This plate closes the underside of a quadcopter's frame and clamps four arms against the main plate above. The datum is the centre of the craft, x across and y along.

- Each arm is held by an M4 screw at (±39.5, ±48.7) and an M3 screw at (±25.5, ±32.4), put in from below. The M3 head is 5.7 mm across.
- One motor at full thrust presses about 225 N down on its arm's M3 screw head.
- With the plate fitted, a 2 mm hex key must reach screw heads at (±15.25, ±15.25), (±14.3, 28.8) and (±14.3, -44.7).
- Two 20 mm battery straps, side by side, come down past the main plate's waist, whose edges are at x = ±24.5 for y within ±25. This plate must hold them.
- Outdoor use, damp air. The shop can't cut carbon fibre.
- 3,000 a year.

The plate has to clamp, hold the straps and leave the screws reachable. All of that can be cut straight through a flat sheet, so it is routed from 3 mm phenolic laminate in one set-up.

Four lobes reach out to the M4 screws. The M3 head bears on 17.5 mm² round its 3.2 mm hole, so 225 N gives 13 MPa, which the laminate stands.

The strap slots start at x = 24.7, just outside the waist above, so the webbing hangs straight. They are 3.8 mm wide and about 50 mm long on the shorter side, enough for two 20 mm straps.

Holes of 4.2 mm pass the key to the inner screws. They are repeated at y = -28.8, so the plate fits either way round. Each end is cut back to y = ±40 in the middle, which leaves the heads at y = -44.7 open. A vent is cut in the centre.

CAD program (FreeCAD, mm):

```python
"""Lower plate."""

import math

import FreeCAD as App
import Part
from FreeCAD import Vector

LOWER_T = 3
M3_CLEAR = 3.2
M4_CLEAR = 4.2
CORNER_R, WINDOW_R = 1.6, 1.1
OUTER_BOLT, INNER_BOLT = (39.5, 48.7), (25.5, 32.4)
REAR_POST = (14.3, 28.8)
STACK_PITCH = 30.5  # flight stack standard: M3 on a 30.5 square
LOBE = [(24.5, 25), (45.3, 42), (45.3, 50), (40.5, 56.5), (35.5, 57.5)]
RAIL_X, RAIL_Y = 32.2, 31.3
LOWER_END = [(22, 49), (15, 40)]
STRAP_SLOT = [(24.7, -25.5), (28.5, -28), (28.5, 28), (24.7, 25.5)]
LOWER_VENT = [(0, -11), (9, -5), (9, 5), (0, 11)]
KEY_HOLE_D = 4.2  # a key reaches the stack and rear standoff screws through the lower plate
CORNERS = [(1, -1), (-1, -1), (-1, 1), (1, 1)]


def four_corners(x, y):
    return [(sx * x, sy * y) for sx, sy in CORNERS]


def mirrored(half):
    """A whole outline from its right half."""
    return half + other_side([p for p in half if p[0]])


def other_side(points):
    return [(-x, y) for x, y in reversed(points)]


def other_end(points):
    return [(x, -y) for x, y in reversed(points)]


STACK_HOLES = four_corners(STACK_PITCH / 2, STACK_PITCH / 2)


def rounded(points, radius):
    """A polygon with all its corners rounded."""
    points = [Vector(x, y, 0) for x, y in points]
    arcs = []
    for before, corner, after in zip(points[-1:] + points[:-1], points, points[1:] + points[:1]):
        u = (before - corner).normalize()
        v = (after - corner).normalize()
        half_angle = u.getAngle(v) / 2
        setback = radius / math.tan(half_angle)
        middle = (u + v).normalize() * (radius / math.sin(half_angle) - radius)
        arcs.append((corner + u * setback, corner + middle, corner + v * setback))
    edges = []
    for arc, following in zip(arcs, arcs[1:] + arcs[:1]):
        edges.append(Part.Arc(*arc).toShape())
        edges.append(Part.LineSegment(arc[2], following[0]).toShape())
    return Part.Face(Part.Wire(edges))


def holes(points, diameter):
    return [Part.makeCylinder(diameter / 2, LOWER_T + 2, Vector(x, y, -1)) for x, y in points]


quarter = [(RAIL_X, RAIL_Y)] + LOBE[1:] + LOWER_END
plate = rounded(mirrored(other_end(quarter) + quarter), CORNER_R).extrude(Vector(0, 0, LOWER_T))
for window in (STRAP_SLOT, other_side(STRAP_SLOT), mirrored(LOWER_VENT)):
    cutter = rounded(window, WINDOW_R).extrude(Vector(0, 0, LOWER_T + 2))
    plate = plate.cut(cutter.translated(Vector(0, 0, -1)))
plate = plate.cut(
    holes(four_corners(*OUTER_BOLT), M4_CLEAR)
    + holes(four_corners(*INNER_BOLT), M3_CLEAR)
    + holes(STACK_HOLES + four_corners(*REAR_POST), KEY_HOLE_D)
)

result = plate
Part.show(result)
```
